A small servo motor's stator is a stack of identical sheets. Design the sheet, measured from the motor's axis.
- Outside, the stack is shrunk into an aluminium bore of 66.00 mm. It must stay tight when 80 K warmer, where the bore gains 0.05 mm on it.
- Inside, a rotor of 36.3 mm diameter with eight poles runs at 6,000 rpm.
- Twelve coils, each round its own tooth, have 68 turns of wire 0.54 mm over its enamel, laid by a needle from the bore. Insulation 0.5 mm thick lines the iron beside them.
- End caps locate by twelve 1.2 mm pegs at radius 29.8, one on each tooth's centre line.
- The sheets must hold together as a stack before winding.
- 2.4 million a year.

Four pole pairs at 100 turns a second magnetise the iron at 400 Hz. That calls for thin sheet, so I take insulated electrical steel of 0.35 mm. At 2.4 million a year it is stamped in a progressive die.

The outside is 66.09 mm: 0.09 of interference, of which 0.04 is left hot. The 37 mm bore leaves 0.35 mm round the rotor.

Each tooth is 5.5 mm wide with parallel flanks, so its coil lies straight. The yoke behind a slot is 3.0 mm at its thinnest. Neighbouring teeth peak a third of a cycle apart, so at worst it carries 0.58 of a tooth's peak flux. At the teeth's density that needs 3.2, so the yoke runs about 5% denser than they do. I accept that, since a thicker yoke would take room from the coils. The tips leave mouths of 2.2 mm for the needle, and the slots' corners have a 0.5 mm radius.

Peg holes are 1.3 mm. Four grooves of 0.8 mm radius in the rim take the weld seams below the outside diameter. They lie behind teeth, away from the thin yoke.

The model, in build123d:

```python
"""Lamination."""

import math
from build123d import *

TEETH, STATOR_D, STATOR_BORE = 12, 66, 37
SHEET = 0.35
SHRINK_FIT = 0.09
TOOTH_W, TOOTH_TIP, TOOTH_ROOT, SLOT_MOUTH, SLOT_R = 5.5, 19.7, 29, 2.2, 0.5
PEG_AT = 29.8
PEG_HOLE = 1.3
WELDS, WELD_GROOVE_R = 4, 0.8
LINER_LIP = 1.65


def slope(length, degrees):
    return length * math.tan(math.radians(degrees))


HALF_PITCH = 180 / TEETH


def from_tooth(along, across):
    """A point of the slot that lies along X, measured from the tooth below it."""
    point = Vector(along, across).rotate(Axis.Z, -HALF_PITCH)
    return point.X, point.Y


def slot_wall(inset=0.0):
    """One side of that slot: behind the tooth's tip, along its flank, and the middle of the slot's floor."""
    flank, tip, root = TOOTH_W / 2 + inset, TOOTH_TIP + inset, TOOTH_ROOT - inset
    return [from_tooth(tip, TOOTH_W / 2 + LINER_LIP), from_tooth(tip, flank), from_tooth(root, flank), from_tooth(root, slope(root, HALF_PITCH))]


def slot_points():
    """A whole slot, open to the bore."""
    lip, tip, root, floor = slot_wall()
    mouth = tip[0] + slope(-SLOT_MOUTH / 2 - tip[1], HALF_PITCH), -SLOT_MOUTH / 2
    side = [(STATOR_BORE / 2 - 1, -SLOT_MOUTH / 2), mouth, tip, root]
    return [*side, floor, *[(x, -y) for x, y in reversed(side)]]


with BuildPart() as lamination:
    with BuildSketch(mode=Mode.PRIVATE) as slot:
        Polygon(*slot_points(), align=None)
        fillet(slot.vertices().filter_by(lambda v: abs(abs(v.Y) - SLOT_MOUTH / 2) > 1e-3), SLOT_R)
    with BuildSketch():
        Circle((STATOR_D + SHRINK_FIT) / 2)
        Circle(STATOR_BORE / 2, mode=Mode.SUBTRACT)
        with PolarLocations(0, TEETH, HALF_PITCH):
            add(slot.sketch, mode=Mode.SUBTRACT)
        with PolarLocations(PEG_AT, TEETH):
            Circle(PEG_HOLE / 2, mode=Mode.SUBTRACT)
        with PolarLocations(STATOR_D / 2, WELDS):
            Circle(WELD_GROOVE_R, mode=Mode.SUBTRACT)
    extrude(amount=SHEET)

result = lamination.part
```
